Datum: end face of a pool cleaner's body tube, positive toward the hose.

- Job: holds a turning hose tube in the body; the owner undoes it with wet hands.
- Body: 61.6 mm outside at its end. Inside thread 58 mm, 3 mm pitch, right-handed, 5 degree flanks, 55.2 mm minor diameter; room from -16 to -5. From there to 0 a smooth mouth, 58.2 mm.
- Bearing: its upper washer, 39 to 49.6 mm across, needs a seat at +17.9. It pushes outward with 41 N, in jolts several times a second.
- Hose tube: 38.5 mm, turns inside. A clip on it, 40.6 mm across, turns from +18.5 to +21.5.
- The jolts must not loosen the nut.
- Sun and chlorine. The maker has no unscrewing moulds.
- 30,000 a year.

Wet hands and constant jolts pull against each other: easy to turn, but not by itself. Three turns of thread go in by hand. Behind them a groove holds an O-ring of 2 mm cord, squeezed to 1.6 mm in the body's smooth mouth. Its drag holds the nut between jolts.

The nut is ASA for the sun, injection moulded. An outside thread opens in split tooling, so no core has to unscrew. Its crest is 57.4 mm, which leaves 1.1 mm of flank in engagement. A land 0.2 mm under the mouth centres the nut.

Outside it is a rounded cone with twelve flutes, 1.5 mm deep, for grip. Inside, twelve ribs end at +17.9 and seat the washer. They carry the 41 N without a solid ledge that would sink, and stay outside the clip. The eye at the top clears the hose tube by 0.3 mm all round.

A cone that ran on down to the rim's full 61.4 mm would be too thick at its foot: 5.5 mm of ASA between the flutes, against about 3.5 mm higher up, and it would sink there. So the cone steps in to 57.2 mm across above a rim 3 mm high, and tapers straight from there to 56.2 mm at +30. The flutes begin 3 mm above the rim and follow it. That leaves 3.5 mm of wall, and the rim still bears on the body's end.

CAD program (CadQuery, mm):

```python
"""Nut. It stands on its foot at z = 0, with +Z toward the hose; the brief's datum, the body's end face, is at z = 16.
Stations are places along the same axis, on which that face is at 178."""

import math
import cadquery as cq

CORE_DRAFT = math.tan(math.radians(0.55))
BODY_TOP = 178
RACE = 189
NUT_TOP = 242
THREAD_PLAY, FLANK_PLAY = 0.3, 0.3
SQUARE_FLANK = math.tan(math.radians(5))
NUT_THREAD, NUT_PITCH, NUT_DEPTH, NUT_GRIP, NUT_TURNS = 58, 3, 1.4, 16, 3
NUT_FOOT = BODY_TOP - NUT_GRIP
NUT_RIDGE = NUT_FOOT + 1.2
MOUTH_BORE_R = NUT_THREAD / 2 + 0.1
ORING_CORD = 2
BALL_D = 3.5
RACE_T = 2
GROOVE_DEPTH = 0.3
BALL_AT = RACE + RACE_T - GROOVE_DEPTH + BALL_D / 2
SEAT = 2 * BALL_AT - RACE + 0.03
CLIP_R = 20.3
# Outside as (radius, station). The rim bears on the body's end; above it the cone steps in, so that its wall doesn't sink.
NUT_RIM = [(30.7, BODY_TOP + 0.9), (30.6, BODY_TOP + 3), (28.6, BODY_TOP + 3)]
NUT = [(28.1, 208), (25.7, 224), (22.6, NUT_TOP - 2)]
NUT_BORE_R, NUT_EYE_R = 25.3, 19.55
FLUTES, FLUTE_W, FLUTE_DEPTH, FLUTE_START = 12, 5.5, 1.5, 3
NUT_RIB_T, NUT_PRELOAD = 1.4, 0.04
NUT_RING_SEAT_R = MOUTH_BORE_R - 0.8 * ORING_CORD
NUT_RING_AT = BODY_TOP - 2.6


def helical(section, pitch, z, turns):
    """A section of (radius, height) points carried round a right-hand helix that begins at height z on the -y side."""
    radius = section[0][0]
    helix = cq.Wire.makeHelix(pitch, pitch * turns, radius)
    return (
        cq.Workplane("XZ")
        .polyline(section)
        .close()
        .sweep(helix, isFrenet=True)
        .rotate((0, 0, 0), (0, 0, 1), -90)
        .translate((0, 0, z))
    )


def square_section(crest_r, root_r, play=0.0):
    """The section of the body's groove, or with play of the nut's ridge, whose upper flank bears when it is drawn tight."""
    crest, root = (NUT_PITCH / 4 + (NUT_THREAD / 2 - r) * SQUARE_FLANK for r in (crest_r, root_r))
    return [(crest_r, play - crest), (crest_r, crest - play / 15), (root_r, root - play / 15), (root_r, play - root)]


def nut_inside():
    """The nut's inside as (radius, station), from the thread up."""
    return [(NUT_BORE_R + 0.4, NUT_FOOT), (NUT_BORE_R, NUT_FOOT + 0.8), (NUT_BORE_R - 0.3, SEAT + 2), (24.7, 210),
            (NUT_EYE_R + 0.05, NUT_TOP - 4), (NUT_EYE_R, NUT_TOP)]


root_r, start = NUT_THREAD / 2 - THREAD_PLAY - NUT_DEPTH, NUT_FOOT
rim = [(r, s - start) for r, s in NUT_RIM]
cone = [(r, s - start) for r, s in NUT]
height = NUT_TOP - start
# Behind the thread lie the O-ring's groove and a land that centres the nut in the body's mouth.
land_r, ring, groove = MOUTH_BORE_R - 0.2, NUT_RING_AT - start, ORING_CORD * 0.66
spigot = [(root_r - 0.4, 0), (root_r, 0.4), (root_r, ring - groove - 1.1), (land_r - 0.1, ring - groove - 0.9), (land_r - 0.1, ring - groove - 0.1),
          (NUT_RING_SEAT_R, ring - groove), (NUT_RING_SEAT_R, ring + groove), (land_r, ring + groove + 0.1), (land_r, NUT_GRIP - NUT_PRELOAD)]

crown = cq.Edge.makeThreePointArc(*[cq.Vector(r, 0, z) for r, z in cone])
taper = cq.Vector(rim[-1][0], 0, rim[-1][1]) - cq.Vector(cone[0][0], 0, cone[0][1])
section = (
    cq.Workplane(cq.Plane(origin=(cone[0][0], 0, cone[0][1]), xDir=(0, -1, 0), normal=crown.tangentAt(0)))
    .polyline([(-FLUTE_W / 2, -FLUTE_DEPTH), (FLUTE_W / 2, -FLUTE_DEPTH), (FLUTE_W / 2 + FLUTE_DEPTH, 1), (-FLUTE_W / 2 - FLUTE_DEPTH, 1)])
    .close()
)
# From the foot of the crown, a flute runs straight down the taper, and up round the crown and out at its top.
straight = cq.Solid.extrudeLinear(section.val(), [], taper.normalized() * (taper.Length - FLUTE_START))
flute = section.revolve(
    math.degrees((crown.Length() + 3) / crown.radius()), (0, -crown.radius()), (1, -crown.radius())
).union(cq.Workplane(obj=straight))

rib_foot, rib_top = NUT_RIB_T / 2, NUT_RIB_T / 2 + (NUT_TOP - SEAT) * CORE_DRAFT
rib = (
    cq.Workplane("XZ")
    .polyline([(CLIP_R + 0.5, SEAT - start), (NUT_BORE_R + 0.5, SEAT - start), (25.6, 210 - start), (NUT_EYE_R + 1.4, height - 6), (NUT_EYE_R + 0.25, height - 6)])
    .close()
    .extrude(NUT_RIB_T, both=True)
    .intersect(
        cq.Workplane("YZ")
        .polyline([(-rib_foot, SEAT - start), (rib_foot, SEAT - start), (rib_top, height), (-rib_top, height)])
        .close()
        .extrude(NUT_BORE_R + 2)
    )
)

nut = (
    cq.Workplane("XZ")
    .moveTo(*cone[0])
    .threePointArc(cone[1], cone[2])
    .polyline(
        [(cone[2][0] - 1.2, height), *[(r, s - start) for r, s in nut_inside()[::-1]], *spigot,
         (rim[0][0] - 0.6, NUT_GRIP - NUT_PRELOAD), (rim[0][0] - 0.5, rim[0][1]), *rim],
        includeCurrent=True,
    )
    .close()
    .revolve(360, (0, 0), (0, 1))
)
nut = nut.cut(
    cq.Workplane("XY").polarArray(0, 180 / FLUTES, 360, FLUTES).eachpoint(lambda loc: flute.val().moved(loc))
)
# The ribs' ends are the seat of the upper race washer.
nut = nut.union(
    cq.Workplane("XY").polarArray(0, 0, 360, FLUTES).eachpoint(lambda loc: rib.val().moved(loc))
)
nut = nut.union(
    helical(square_section(NUT_THREAD / 2 - THREAD_PLAY, root_r - 0.3, FLANK_PLAY), NUT_PITCH, NUT_RIDGE - start, NUT_TURNS)
)

result = nut
```
